In the 97.6 mm bore of a gas cabinet's extract collar, this part throttles the air as its shaft turns through 90°, yet it must leave at least a fifth of the bore open when it lies square across, because leaked gas must always be drawn off. It sits on a flat of the 10 mm shaft, 8 mm wide and 86 mm long between two steps, with tapped M4 holes 25 mm to each side of the collar's axis, and it is lowered in from the collar's open top once the shaft is in place. Suction reaches 250 Pa at most, the air is at 10 to 40 °C, and 200 are made a year.

A damper that could close fully would let someone switch off the extract by mistake. The blade is therefore a plain disc smaller than its bore: 85 mm in 97.6 mm covers 5,670 of 7,480 mm² and the shaft's ends about 130 more, so 22% stays open with no separate stop. The same diameter fits the 86 mm seat with 0.5 mm to spare at each end.

At 250 Pa the air pushes with 250 Pa x 5,670 mm² = 1.4 N. Across its middle, 1.5 mm sheet sees about 0.4 MPa from that, so thickness is no question of strength.

Two 4.5 mm holes, 50 mm apart, take M4 screws into the shaft and keep the disc from turning on its seat. The outline and holes are laser-cut in one go and nothing is folded. Stainless steel needs no coating in the air stream, and tumbling takes off the burr.

The model, in build123d:

```python
"""Damper blade."""

from build123d import *

CLEAR = {4: 4.5, 5: 5.5, 6: 6.6, 8: 9}
BLADE_D = 85
BLADE_T = 1.5
BLADE_SCREW = 25
UP = (Align.CENTER, Align.CENTER, Align.MIN)


def step(d, z0, z1, mode=Mode.ADD):
    """A cylinder on the z axis."""
    with Locations((0, 0, z0)):
        Cylinder(d / 2, z1 - z0, align=UP, mode=mode)


with BuildPart() as blade:
    step(BLADE_D, 0, BLADE_T)
    with GridLocations(2 * BLADE_SCREW, 0, 2, 1):
        Hole(CLEAR[4] / 2)

result = blade.part
```
